This part bridges a pool robot between its two lids. It hinges them, guides the pump's jet upward and keeps unfiltered water from the pump. Datum: pump axis at floor level; x across, z up, mm.

- Propeller: 71 diameter, blades z 192 to 206.
- Guard ring: 24 bars with shoulders at z 188; tips reach z 190.5 inside 72.6 diameter.
- Grille: 77.6 diameter, seated at z 212; 8 wide clips at x ±46 catch at z 206.5.
- Lids: undersides at z 231.2 over the strip's edges. 4 x 36 pins with centre grooves at y ±27, z 229.5, centred on x ±150, between lugs 20 apart. Four bumpers with 4 mm stems at x ±174, y ±39.5, for a 2.5 panel.
- Chassis walls: seats at z 218.5, x 163.4 to 166.4.
- Shell: 3.5 screws into each end, x ±181.5, z 224.
- Handle pivots: inner ends x ±149.5, z 194, to be kept in; their stops sweep a 23 radius.
- Baskets start at y ±46.5.

Suction reaches 0.05 bar, and trapped air must escape. 20,000 a year, in sunlight.

Suction of 0.05 bar acts on the strip between the chassis walls, about 327 x 92 mm, less the duct's bore of 4185 mm²: 0.005 × (327 × 92 − 4185) = 129 N. Held only at its ends, a thin plate would sag and open the gaps under the lids. So I let the duct stand on the guard's shoulders at z 188, and the middle is carried too.

It is one ASA moulding, for the sun. The plate is 2.5 mm thick, with cross ribs and edge flanges below. The duct's 73 mm bore leaves 1 mm round the propeller and slips over the guard's tips, which centre it. Above it, a 78 mm well takes the grille.

Four knuckles, 19 mm wide, grip the hinge pins. Their holes are 4.0 mm, the pins' nominal size, and the burrs beside the pins' grooves hold them. A plain press fit in 3.91 mm holes would stretch the ASA by 0.09 / 3.91 = 2.3 %, and for years on end it bears about 1 % at most without cracks. Dams 9.8 mm high along both edges throttle water that would bypass the filter. Notches in them and 4 mm holes in the plate let air out, at the cost of some leakage.

A tab on two gussets stands 0.5 mm behind each pivot and keeps it in.

The part in CadQuery (millimetres):

```python
"""Centre strip."""

import math
import cadquery as cq

DRAFT, LEAN = 1.0, 0.6  # usual draft; least draft, on deep walls and in bores
THIN = 2.5
PILOT = {2.9: 2.3, 3.5: 2.8, 4.2: 3.3}  # cored holes for tapping screws
PIVOT_Z = 194
HINGE_Y, HINGE_Z = 27, 229.5
STRIP_SCREW_Z = 224
KNUCKLE_X = 150
KNUCKLE_W = 19
KNUCKLE_R = 5
PIN_D = 4
STRIP_X, STRIP_Y, STRIP_Z = 181.3, 46, 221
STRIP_RIBS, DAM_T, DAM_H = (68, 100, 126, 140), 2.2, 9.8
VENT_D, STRIP_VENTS, DAM_VENT_X, DAM_VENT_W, DAM_VENT_H = 4, (58, 84, 113, 133, 152), 152, 12, 4  # they let the air out of the tub
BUFFER_X = 174
BUFFER_Y = 39.5
BUFFER_STEM = 4
WELL_D, WELL_Z, DUCT_D, DUCT_Z = 78, 212, 73, 188
CLIP_X = 46
CLIP_W = 8
CLIP_Z = 206.5
PIVOT_X = 162.5
STOP_T = 13
SIDES = (-1, 1)


def slope(angle):
    return math.tan(math.radians(angle))


def level(z):
    """A workplane (x, y) at that height."""
    return cq.Workplane("XY", origin=(0, 0, z))


def across(x):
    """A workplane (y, z) that faces +X."""
    return cq.Workplane("YZ", origin=(x, 0, 0))


def post(at, way, d, length, draft):
    """A round hole, d across at its start, that narrows by the draft."""
    return cq.Solid.makeCone(d / 2, d / 2 - length * slope(draft), length, cq.Vector(*at), cq.Vector(*way))


def pilot(at, way, d, depth):
    """A cored hole for a tapping screw."""
    return post(at, way, PILOT[d] + 0.1, depth, 0.55)


def turned(*corners):
    """A profile (radius, z) revolved about Z."""
    return cq.Workplane("XZ").polyline(corners).close().revolve(360, (0, 0, 0), (0, 1, 0))


def make_knuckle():
    x0 = KNUCKLE_X - KNUCKLE_W / 2
    top = HINGE_Z + KNUCKLE_R - 0.4
    knuckle = (
        across(x0)
        .polyline([
            (HINGE_Y - KNUCKLE_R, STRIP_Z),
            (HINGE_Y + KNUCKLE_R, STRIP_Z),
            (HINGE_Y + KNUCKLE_R - 0.4, top),
            (HINGE_Y - KNUCKLE_R + 0.4, top),
        ])
        .close()
        .extrude(KNUCKLE_W)
        .edges("|X and >Z")
        .fillet(4.4)
    )
    knuckle = knuckle.intersect(level(STRIP_Z).center(KNUCKLE_X, 25).rect(KNUCKLE_W, 50).extrude(15, taper=LEAN))
    pin = across(x0).center(HINGE_Y, HINGE_Z).circle(PIN_D / 2).extrude(KNUCKLE_W)  # no press fit: the pins' burrs hold them
    return knuckle.cut(pin)


def make_boss():
    top = STRIP_SCREW_Z + 3.8
    boss = (
        across(STRIP_X - 14.5)
        .polyline([(-4, STRIP_Z), (4, STRIP_Z), (3.8, top), (-3.8, top)])
        .close()
        .extrude(14.5)
        .edges("|X and >Z")
        .fillet(3.6)
    )
    return boss.cut(cq.Workplane(obj=pilot((STRIP_X, 0, STRIP_SCREW_Z), (-1, 0, 0), 3.5, 12)))


def cut_top_holes(strip):
    well = turned((0, STRIP_Z), (WELL_D / 2 + 0.15, STRIP_Z), (WELL_D / 2, WELL_Z), (DUCT_D / 2 + 0.3, WELL_Z), (DUCT_D / 2, DUCT_Z), (0, DUCT_Z))
    slots = level(STRIP_Z).rarray(2 * (CLIP_X - 1.375), 1, 2, 1).rect(3.25, CLIP_W + 0.8).extrude(CLIP_Z - STRIP_Z, taper=LEAN)
    notch_x0, notch_x1 = WELL_D / 2 - 1, CLIP_X - 2
    notches = level(STRIP_Z).rarray(notch_x0 + notch_x1, 1, 2, 1).rect(notch_x1 - notch_x0, CLIP_W + 0.6).extrude(-2)
    pockets = level(STRIP_Z).rarray(2 * (CLIP_X + 0.35), 1, 2, 1).rect(2.7, 5).extrude(-9, taper=DRAFT)  # for the screwdriver
    strip = strip.cut(well).cut(slots).cut(notches).cut(pockets)

    vent_y = STRIP_Y - DAM_T - 0.3 - VENT_D / 2
    for x in STRIP_VENTS:  # one in each bay between the ribs, under a lid's edge
        for s in SIDES:
            strip = strip.cut(cq.Workplane(obj=post((s * x, s * vent_y, STRIP_Z), (0, 0, -1), VENT_D, THIN, DRAFT)))
    for sx in SIDES:
        for sy in SIDES:
            strip = strip.cut(cq.Workplane(obj=post((sx * BUFFER_X, sy * BUFFER_Y, STRIP_Z), (0, 0, -1), BUFFER_STEM + 0.1, THIN, DRAFT)))
    return strip


def make_centre_strip():
    under = STRIP_Z - THIN
    strip = level(under).rect(2 * STRIP_X, 2 * STRIP_Y).extrude(THIN)

    flanges = level(under).rarray(1, 2 * STRIP_Y - 2.3, 1, 2).rect(2 * 159.1, 2.3).extrude(-13, taper=DRAFT)
    ribs = level(under).pushPoints([(s * x, 0) for x in STRIP_RIBS for s in SIDES]).rect(2, 2 * STRIP_Y - 2).extrude(-12, taper=DRAFT)
    clips = level(under).rarray(2 * (CLIP_X - 1.05), 1, 2, 1).rect(8.7, CLIP_W + 4.8).extrude(CLIP_Z - under, taper=DRAFT)

    # it throttles what the pump draws in past the lid's seal; its notches vent the tub
    dams = level(STRIP_Z).rarray(1, 2 * STRIP_Y - DAM_T, 1, 2).rect(2 * STRIP_X, DAM_T).extrude(DAM_H, taper=DRAFT)
    dams = dams.cut(level(STRIP_Z + DAM_H).rarray(2 * DAM_VENT_X, 2 * STRIP_Y, 2, 2).rect(DAM_VENT_W, 10).extrude(-DAM_VENT_H, taper=DRAFT))

    back = PIVOT_X - STOP_T - 0.5  # a tab on two gussets keeps each of the handle's pivots in
    tabs = level(under).rarray(2 * (back - 1.2), 1, 2, 1).rect(2.4, 28).extrude(PIVOT_Z + 4 - under, taper=LEAN)
    gussets = level(under).rarray(STRIP_RIBS[-1] + back - 1, 20, 2, 2).rect(back - 1 - STRIP_RIBS[-1], 2).extrude(-11, taper=DRAFT)

    well = turned(
        (0, under),
        (WELL_D / 2 + THIN + 0.15, under),
        (WELL_D / 2 + THIN, WELL_Z - THIN),
        (DUCT_D / 2 + THIN + 0.3, WELL_Z - THIN),
        (DUCT_D / 2 + THIN, DUCT_Z),
        (0, DUCT_Z),
    )
    for feature in (flanges, dams, clips, ribs, tabs, gussets, well):
        strip = strip.union(feature)

    hinges = make_knuckle().mirror("XZ", union=True).union(make_boss())
    strip = strip.union(hinges.mirror("YZ", union=True))

    hollows = (
        level(under)
        .rarray(2 * (KNUCKLE_X - 0.45), 2 * HINGE_Y, 2, 2)
        .rect(KNUCKLE_W - 5.3, 5.2)
        .extrude(HINGE_Z - 4.2 - under, taper=DRAFT)
    )
    return cut_top_holes(strip.cut(hollows))


result = make_centre_strip()
```
